- Takes two M10 screws behind an aluminium side plate, where no hand reaches once the plate is on. One of them also holds a mud skirt.
- Datum: the rear screw, on the plate's inner face. The second screw is 140 mm ahead and 7 mm higher.
- Screws are M10 x 20, class 8.8, tightened to at most 25 kN. They pass through 8 mm of aluminium at the rear and 4 mm at the front.
- Behind the plate a track runs round a wheel, its edge 11 mm from the plate. The strap must stay inside the track's loop, whose inner face comes as near as 18 mm behind the datum.
- Mud and water; 400 a year.

Loose nuts would turn and drop behind the plate, so both threads go in one bar: each screw stops it turning under the other.

It is laser cut from 10 mm S235, and the two holes are tapped M10 in a jig. Ten millimetres gives a thread one diameter long. At 25 kN its roughly 250 mm² of shear area sees 100 MPa. The thickness also stays within the 11 mm before the track's edge.

The outline is a slot shape, 30 mm wide with 15 mm round ends, so it reaches 15 mm behind the rear screw and stays 3 mm inside the loop. It has no corners to trap stones. Steel against aluminium in mud invites corrosion, so the strap is zinc plated.

The part in build123d (millimetres):

```python
"""Corner strap. X points ahead and Y up; the datum, the rear screw, lies at (-92, 289). Either face may lie on the plate."""

from math import atan2, degrees, hypot
from build123d import *

CUT = Mode.SUBTRACT
PAD_T = 10
CORNER_BOLTS = [(-92, 289), (48, 296)]


def boss(d, z0, z1, at=((0, 0),), plane=Plane.XY, mode=Mode.ADD):
    with Locations(*[plane.location * Pos(x, y, (z0 + z1) / 2) for x, y in at]):
        Cylinder(d / 2, abs(z1 - z0), mode=mode)


def holes(d, z0, z1, at=((0, 0),), plane=Plane.XY):
    boss(d, z0, z1, at, plane, CUT)


def slab(sketch, z0, z1, plane=Plane.XY, mode=Mode.ADD):
    extrude(plane.offset(z0).location * sketch, amount=z1 - z0, dir=plane.z_dir, mode=mode)


def rounded(long, wide, r, centre=(0, 0), turn=0):
    with BuildSketch() as sketch:
        with Locations(centre):
            SlotOverall(long, wide, rotation=turn) if r >= wide / 2 else RectangleRounded(long, wide, r, rotation=turn)
    return sketch.sketch


def heading(a, b):
    return degrees(atan2(b[1] - a[1], b[0] - a[0]))


def plate(sketch, t, *bores):
    with BuildPart() as part:
        slab(sketch, 0, t)
        for d, at in bores:
            holes(d, 0, t, at)
    return part.part


(x0, z0), (x1, z1) = CORNER_BOLTS

result = plate(rounded(hypot(x1 - x0, z1 - z0) + 30, 30, 15, ((x0 + x1) / 2, (z0 + z1) / 2), heading(*CORNER_BOLTS)), PAD_T, (10, CORNER_BOLTS))
```
